A tension spring joins two swinging arms on the carriage of an aquarium cleaner. Each arm needs something on its top face to hook the spring on. That face is the datum.
- The arm has a round hole, 4.8 mm wide and 6.3 mm deep.
- The spring pulls sideways with 11 N. Its body is 6 mm across and must not rub on the arm.
- Its end loops are of 0.8 mm wire, 4.4 mm inside. They're put on from above with the spring stretched, and must not climb off while the arms move.
- A wheel turns 18.8 mm above the arm.
- Damp air, two pieces a year.

The loop must pass over the top, then be caught. So the head is 4 mm thick, which the 4.4 mm loop clears, and below it is a waist of 3 mm, 2 mm high, into which the pull draws the wire. Under the waist a 5.6 mm collar, wider than the loop, stops it from sliding down.

The collar is 3.2 mm tall, which puts the waist's middle at 4.2 mm. The waist is higher than the wire is thick, so the wire may lie down on the collar. Even then the spring's middle is at 3.2 + 0.4 = 3.6 mm, and its 3 mm radius stays 0.6 mm above the arm. A collar of 2.7 mm would leave 0.7 mm with the wire at the waist's mid-height, but only 0.1 mm with the wire down, while a powder print may be out by 0.3 mm: the spring could rub.

The waist is the thinnest section. Even with the wire at its upper edge the stress is 11 x 2/2.65 = 8 MPa, which PA12 carries easily, so printing from nylon powder is enough for two pieces. A spigot of 4.6 mm, 6 mm long, is glued into the arm's hole and leaves 0.1 mm all round for the glue. The post is 14.5 mm tall and ends 4.3 mm under the wheel.

CAD program (FreeCAD, mm):

```python
"""Spring post. Stands on z = 0, with its spigot in the arm."""

import FreeCAD as App
import Part
from FreeCAD import Vector

EDGE = 0.3  # lead-in and edge chamfer of the printed pieces
STUD_D = 4.6
POST_D = 5.6
POST_H = 14.5  # height above the arm's top face
POST_SPIGOT = 6
POST_WAIST = 3, 2  # diameter and height of the seat for the spring's loop
POST_HEAD = 4  # above the waist, so that the loop slips on from the top
POST_HOOK = 4.2  # middle of the waist; the spring clears the arm even with its wire down on the collar


def end_edges(part):
    """The edges of a piece's lowest and highest faces."""
    levels = [e.CenterOfMass.z for e in part.Edges]
    low, high = min(levels), max(levels)
    return [e for e, z in zip(part.Edges, levels) if z < low + 1e-4 or z > high - 1e-4]


waist_bottom = POST_HOOK - POST_WAIST[1] / 2
waist_top = POST_HOOK + POST_WAIST[1] / 2

spigot = Part.makeCylinder(STUD_D / 2, POST_SPIGOT, Vector(0, 0, -POST_SPIGOT))
collar = Part.makeCylinder(POST_D / 2, waist_bottom)
waist = Part.makeCylinder(POST_WAIST[0] / 2, POST_WAIST[1], Vector(0, 0, waist_bottom))
head = Part.makeCylinder(POST_HEAD / 2, POST_H - waist_top, Vector(0, 0, waist_top))

post = spigot.multiFuse([collar, waist, head]).removeSplitter()
post = post.makeChamfer(EDGE, end_edges(post))

result = post
Part.show(result)
```
